An ion analyser for a satellite steers ions between two concentric spheres; this piece forms the rear part of the outer, grounded one, of 30 mm radius, up to its equator. The inner sphere, of 29 mm radius, reaches -4.9 kV. Measured forward from the seat in the back plate, the centre of the spheres lies at 12.5 mm. The seat is a recess of 85 mm diameter, 1 mm deep, with four M2.5 screws from behind on a 38 mm radius. A detector of 65 mm diameter and 6 mm height stands on the seat at -2.2 kV and needs 2.5 mm of room. In front, a collar of 82 mm outside diameter carries the sphere on. Its rim is at 17 mm, with a 76 mm socket 5 mm deep and ten radial M2 screws at 19.5 mm. Four struts lie along the collar, midway between the back plate's screws, and end at its rim. Two are made a year.

Both fits and the sphere must share one axis, since the gap between the spheres is only 1 mm. That makes it a turned piece, in 6061-T6: spigot and barrel first, then flange and sphere.

The spigot is 75.94 mm in the 76 mm socket and bottoms there. The barrel's shoulder stays 0.2 mm short of the collar's rim, so the joint closes at the sphere, where an open seam would disturb the field. Both pieces are polished across it. The flange is 84.96 mm in its 85 mm recess.

Behind the equator a cavity of 70 mm diameter gives the detector its 2.5 mm. The remaining 6 mm wall takes the four M2.5 threads in its middle. Between them four flutes, 1.5 mm deep, carry on the lines of the struts and leave 4.5 mm; no other part lies in them. The radial M2 threads are 4 mm deep and end well short of the sphere.

The sphere's edge at the equator is rounded 0.5 mm, because the field there nears 5 kV/mm. Nickel plating keeps every face that ions meet conducting.

The model, in CadQuery:

```python
"""Analyser housing. The rest of the outer sphere. Its spigot bottoms in the collar, and the two are polished across that joint; its flange is piloted in the back plate.
z runs to the rear: the seat in the back plate lies at z = 61, and the sphere's centre at z = 48.5."""

import math
import cadquery as cq

PITCH = {1.6: 0.35, 2: 0.4, 2.5: 0.45, 3: 0.5, 12: 1.5}
EDGE_BREAK = 0.3  # on the turned edges that a hand meets
BARREL_D = 82
COLLAR_END = 44
SPIGOT_D = 76
SPIGOT_L = 5
COLLAR_SCREWS = 10
FLUTE_R = 4
FLUTE_D = 1.5
FLUTE_END = 56
BACK_Z = 60
FLANGE_D = 85
FLANGE_T = 1.5
FLANGE_SEAT = 1
HOUSING_SCREW_R = 38
SEAT_Z, PILOT_PLAY, SPIGOT_PLAY, BARREL_SEAM = BACK_Z + FLANGE_SEAT, 0.04, 0.06, 0.2  # the spigots are turned to suit their measured bores
SPHERE_Z = 48.5
OUTER_SPHERE = 30
EDGE_R = 0.5
VACUUM_GAP = 2.5  # round the detector: 0.9 kV/mm at its 2.2 kV
MCP_D = 65


def tapped(m, depth):
    """The cutter for a blind tapped hole that goes down from the origin."""
    core_r, core_end = (m - PITCH[m]) / 2, depth + 2 * PITCH[m]
    return (
        cq.Workplane("XZ")
        .polyline([(0, 0), (m / 2, 0), (m / 2, -depth), (core_r, -depth), (core_r, -core_end), (0, -core_end - 0.6 * core_r)])
        .close()
        .revolve(360, (0, 0), (0, 1))
    )


STRUT_ANGLES = [45 + 90 * k for k in range(4)]


def sphere_r(radius, z):
    return math.sqrt(radius**2 - (SPHERE_Z - z) ** 2)


SPIGOT_Z = COLLAR_END - SPIGOT_L
NECK_R = sphere_r(OUTER_SPHERE, SPIGOT_Z)

SPIGOT_R, FLANGE_R, CAVITY_R = (SPIGOT_D - SPIGOT_PLAY) / 2, (FLANGE_D - PILOT_PLAY) / 2, MCP_D / 2 + VACUUM_GAP
HOUSING = [(NECK_R, SPIGOT_Z), (SPIGOT_R - 0.3, SPIGOT_Z), (SPIGOT_R, SPIGOT_Z + 0.3), (SPIGOT_R, COLLAR_END + BARREL_SEAM),
           (BARREL_D / 2 - EDGE_BREAK, COLLAR_END + BARREL_SEAM), (BARREL_D / 2, COLLAR_END + BARREL_SEAM + EDGE_BREAK), (BARREL_D / 2, BACK_Z - FLANGE_T),
           (FLANGE_R - EDGE_BREAK, BACK_Z - FLANGE_T), (FLANGE_R, BACK_Z - FLANGE_T + EDGE_BREAK), (FLANGE_R, SEAT_Z - 0.3), (FLANGE_R - 0.3, SEAT_Z),
           (CAVITY_R, SEAT_Z), (CAVITY_R, SPHERE_Z), (OUTER_SPHERE + EDGE_R, SPHERE_Z)]
EDGE_MID = EDGE_R * math.sqrt(0.5)

housing = (
    cq.Workplane("XZ")
    .polyline(HOUSING)
    .threePointArc(
        (OUTER_SPHERE + EDGE_R - EDGE_MID, SPHERE_Z - EDGE_R + EDGE_MID),
        (sphere_r(OUTER_SPHERE, SPHERE_Z - EDGE_R), SPHERE_Z - EDGE_R),
    )
    .threePointArc((sphere_r(OUTER_SPHERE, COLLAR_END), COLLAR_END), (NECK_R, SPIGOT_Z))
    .close()
    .revolve(360, (0, 0), (0, 1))
)

flutes = (
    cq.Workplane("XY", origin=(0, 0, COLLAR_END))
    .polarArray(BARREL_D / 2 - FLUTE_D + FLUTE_R, STRUT_ANGLES[0], 360, len(STRUT_ANGLES))
    .circle(FLUTE_R)
    .extrude(FLUTE_END - COLLAR_END)
)

housing_screw = tapped(2.5, 6.8).val()
housing_screws = (
    cq.Workplane("XY", origin=(0, 0, SEAT_Z))
    .polarArray(HOUSING_SCREW_R, 0, 360, 4)
    .eachpoint(lambda loc: housing_screw.moved(loc), True)
)

collar_screw = tapped(2, 4).rotate((0, 0, 0), (0, 1, 0), 90).val()
collar_screws = (
    cq.Workplane("XY", origin=(0, 0, COLLAR_END - SPIGOT_L / 2))
    .polarArray(SPIGOT_R, 0, 360, COLLAR_SCREWS)
    .eachpoint(lambda loc: collar_screw.moved(loc), True)
)

result = housing.cut(flutes).cut(housing_screws).cut(collar_screws)
```
